On a rotary table's worm shaft, one piece must set the end play, take the inward thrust and carry the dial.

Datum: the outer face of a 24 mm bronze thrust washer, z outward. The shaft is a plain 11.97 mm journal up to z 3, then has a relief, then an M12 x 1 thread from z 5 to 15, where it steps down. Beyond that the handwheel slides on and is clamped inward by an end nut; it must bear on your piece and never on the shaft's step. The dial has a 25 mm bore and spans z -1.3 to 16.7. It must turn on your piece for zeroing, clear of the handwheel, and its M4 grub screw acts at z 7.7.

Thrust reaches 220 N. End play is set to 0.03 mm by hand. Grease and some coolant are present. We need 3,000 a year.

A long round nut does all three jobs. It is turned from free-cutting steel and blackened.

At 17 mm long it ends 2 mm beyond the shaft's step, so the end nut clamps the handwheel against it and locks it. It also ends 0.3 mm beyond the dial, which stays free to turn. The thread engages over 10 mm. The first 5 mm of bore is plain 12 mm, and 3 mm of it runs on the journal, which helps to keep the thrust face square.

Thrust pressure is low: 220 N over the washer's 339 mm² is 0.65 MPa.

The outside is 24.97 mm, a close running fit in the dial. A groove 5.2 mm wide and 1 mm deep at z 7.7 takes the dial's grub screw, so its marks stay below the surface on which the dial turns. With that screw tight, the fitter can use the dial as a grip to turn the nut.

CAD program (FreeCAD, mm):

```python
"""Thrust nut. It sets the worm's end play and carries the dial; the end nut clamps the handwheel against it, which locks it."""

import FreeCAD as App
import Part
from FreeCAD import Vector

PLAY = 0.03
END_PLAY = 0.03
CHAMFER = 0.5
GRUB_GROOVE_W = 5.2
GRUB_SEAT = 1
BOSS_FACE = 50
SHAFT_D = 12
HOLDER_T = 10
THRUST_WASHER_T = 1.5
THRUST_NUT_D = 25
THRUST_NUT_L = 17
COLLAR_L = 10
DIAL_L = 18
DIAL_GRUB_Z = 9
COLLAR_AT = BOSS_FACE + HOLDER_T
THRUST_NUT_AT = COLLAR_AT + COLLAR_L + END_PLAY + THRUST_WASHER_T
HANDWHEEL_AT = THRUST_NUT_AT + THRUST_NUT_L
DIAL_AT = (COLLAR_AT + COLLAR_L + HANDWHEEL_AT - DIAL_L) / 2
DIAL_GROOVE_Z = DIAL_AT + DIAL_GRUB_Z - THRUST_NUT_AT

d = THRUST_NUT_D - PLAY
r = d / 2
z0 = DIAL_GROOVE_Z - GRUB_GROOVE_W / 2
z1 = DIAL_GROOVE_Z + GRUB_GROOVE_W / 2

profile = Part.makePolygon([
    Vector(SHAFT_D / 2, 0, 0),
    Vector(r - CHAMFER, 0, 0),
    Vector(r, 0, CHAMFER),
    # groove with chamfered edges
    Vector(r, 0, z0 - CHAMFER),
    Vector(r - CHAMFER, 0, z0),
    Vector(r - GRUB_SEAT, 0, z0),
    Vector(r - GRUB_SEAT, 0, z1),
    Vector(r - CHAMFER, 0, z1),
    Vector(r, 0, z1 + CHAMFER),
    Vector(r, 0, THRUST_NUT_L - CHAMFER),
    Vector(r - CHAMFER, 0, THRUST_NUT_L),
    Vector(SHAFT_D / 2, 0, THRUST_NUT_L),
    Vector(SHAFT_D / 2, 0, 0),
])
nut = Part.Face(profile).revolve(Vector(0, 0, 0), Vector(0, 0, 1), 360)

result = nut
Part.show(result)
```
